- Gripping face of a drone's foot. Four feet close round an object of up to 0.5 kg and lift it by friction.
- Datum: the foot's inner bottom edge, on the floor; Z up.
- The foot has a recess for this part: 3 mm deep, 20 mm wide, from the floor up to Z 41. The face leans inward by 2.3° toward the top.
- As the leg swings in, the lower edge leads. It meets an upright side with the face tilted by 15 to 32°.
- Each foot presses with 1.75 N or more; a friction of 0.7 is assumed.
- The lower edge also touches down at every landing.
- Dry indoor floors, 10 to 35 °C.
- Worn ones are replaced; 40 a year for new craft.

Friction carries the payload: 4 × 0.7 × 1.75 = 4.9 N, just the weight of 0.5 kg. Natural rubber grips dry surfaces well, so I choose it and glue it into the recess.

The whole shape is one outline, 3 mm thick and 41 mm high. A water jet cuts it from slab as thick as the foot is wide, 20 mm, so the teeth need no mould, and no heat chars the gripping face.

The lower edge meets an upright object first. I round it to 2.5 mm, so it rolls onto the surface at any of those angles and doesn't tear at touchdown.

Above it, eleven V-shaped notches at a 3.2 mm pitch make teeth across the face, for round or uneven objects that rest higher up. They are 1.2 mm deep and leave 1.8 mm of rubber behind them, so the pad holds together when it is peeled off. The first notch sits 5 mm above the floor, clear of the rounded toe.

The model, in build123d:

```python
"""Grip pad. Toothed rubber; it lies on its flank, with the leg's outline in the xy plane.

The origin is the leg's hinge, 227 mm above the floor, and y points up: the brief's Z is y + 227.
"""

from math import atan2, degrees
from build123d import *

HINGE_Z = 227
LEG_GAP = 20  # width of the foot, and of the pad
FOOT_TOP = -151
FOOT_WIDE = (91.5, 121)
FOOT_SOLE = (94.5, 108.5)
GRIP_H, GRIP_T, TOE_R = 41, 3, 2.5  # rubber, which also forms the toe
TOOTH_PITCH, TOOTH_DEPTH, TEETH, FIRST_TOOTH = 3.2, 1.2, 11, 5


def outline(corners):
    """A face through corners (x, y) or (x, y, radius)."""
    face = Face(Wire.make_polygon([c[:2] for c in corners]))
    for x, y, r in (c for c in corners if len(c) == 3):
        face = face.fillet_2d(r, [face.vertices().sort_by_distance((x, y, 0))[0]])
    return face


SOLE_Z, GRIP_TOP = -HINGE_Z, GRIP_H - HINGE_Z


def foot_edge(side, z, inset=0):
    """A point of the foot's inner face (side 0) or outer face (side 1)."""
    return FOOT_SOLE[side] + (z - SOLE_Z) * (FOOT_WIDE[side] - FOOT_SOLE[side]) / (FOOT_TOP - SOLE_Z) + (-inset if side else inset), z


lean = degrees(atan2(FOOT_SOLE[0] - FOOT_WIDE[0], FOOT_TOP - SOLE_Z))
with BuildPart() as pad:
    with BuildSketch():
        add(outline([(*foot_edge(0, SOLE_Z), TOE_R), foot_edge(0, SOLE_Z, GRIP_T), foot_edge(0, GRIP_TOP, GRIP_T), foot_edge(0, GRIP_TOP)]))
        with Locations(*[foot_edge(0, SOLE_Z + FIRST_TOOTH + k * TOOTH_PITCH) for k in range(TEETH)]):
            RegularPolygon(TOOTH_DEPTH, 4, rotation=lean, mode=Mode.SUBTRACT)
    extrude(amount=LEG_GAP)

result = pad.part
```
